- An upright inside the rear column of a tow tractor, one each side of the centreline. It takes drawbar pull down to a cross beam and supports the seat of a sensor mast.
- Datum: floor, centreline, column's rear face.
- Cross beam's top: 209 mm. Mast seat's underside: 1,295 mm.
- The column's rear wall is 1.9 mm thick. Against it lies a plate with a cut-out reaching 130 mm from the centreline, between heights 209 and 545. The post meets the edge of this cut-out.
- An electronics tray lies with its back 100 mm forward of the rear face. Its M6 screws are 149 mm from the centreline, at heights 880 and 1,155.
- Load: 1,000 N rearward at height 411, half of a snatch on the highest coupling.
- 240 a year.

The pull acts rearward, so the post should be deep from front to back. An angle bent from 3.04 mm S235 does this: a web 98 mm deep, and a 38 mm flange in front that also gives the tray its seat. A closed tube would hide the backs of the tray's nuts.

Treated as a cantilever from the beam, it sees 1,000 × 202 mm = 202 Nm. Its section modulus is about 6,770 mm³, so the stress is 30 MPa. The web's outer face lies 130 mm from the centreline and can be welded along the whole edge of the cut-out.

The post is 1,086 mm long and fills the height between beam and seat. The tray needs two holes, but I cut four, mirrored about mid-length. Turned end for end, the same bare piece then fits the other side. The tray's two clinch nuts are pressed in before welding, though, and with them a post is left or right. Before it is welded, check that they sit in the upper two holes, at heights 880 and 1,155.

The part in CadQuery (millimetres):

```python
"""Column post. Stands on the tow beam, and backs the hitch. Its holes are alike from both ends, so that it serves either side.
Drawn as the left post, x from the column's rear face and y from the centreline, but z from its mid-length, 752 mm above the floor."""

import cadquery as cq


def grid(us, vs):
    return [(u, v) for u in us for v in vs]


def both(value):
    return (-value, value)


THIN = 1.9
SHEET = 3.04
PLATE = 7.94
BEND_R = {SHEET: 3.2}
CLINCH = {6: (8.7, 11, 4)}  # hole, body, height
TOW_BEAM = (63.5, 38.1)
TOW_BEAM_Z = 190
COLUMN_Z = 1305
POST_Y, POST_X, POST_Z = 127, 100, TOW_BEAM_Z + TOW_BEAM[1] / 2
MAST_SEAT_Z = COLUMN_Z - THIN - PLATE
POST_MID = (POST_Z + MAST_SEAT_Z) / 2
TRAY_SCREWS = grid(both(149), (880, 1155))

half = MAST_SEAT_Z - POST_MID
part = (
    cq.Workplane("XY", origin=(0, 0, -half))
    .polyline([
        (THIN, POST_Y),
        (POST_X, POST_Y),
        (POST_X, POST_Y + 38),
        (POST_X - SHEET, POST_Y + 38),
        (POST_X - SHEET, POST_Y + SHEET),
        (THIN, POST_Y + SHEET),
    ])
    .close()
    .extrude(2 * half)
    .edges(cq.selectors.NearestToPointSelector((POST_X - SHEET, POST_Y + SHEET, 0)))
    .fillet(BEND_R[SHEET])
    .edges(cq.selectors.NearestToPointSelector((POST_X, POST_Y, 0)))
    .fillet(BEND_R[SHEET] + SHEET)
)

screw_holes = (
    cq.Workplane("YZ", origin=(POST_X, 0, 0))
    .pushPoints([(y, s * (z - POST_MID)) for y, z in TRAY_SCREWS if y > 0 for s in both(1)])
    .circle(CLINCH[6][0] / 2)
    .extrude(-SHEET)
)

result = part.cut(screw_holes)
```
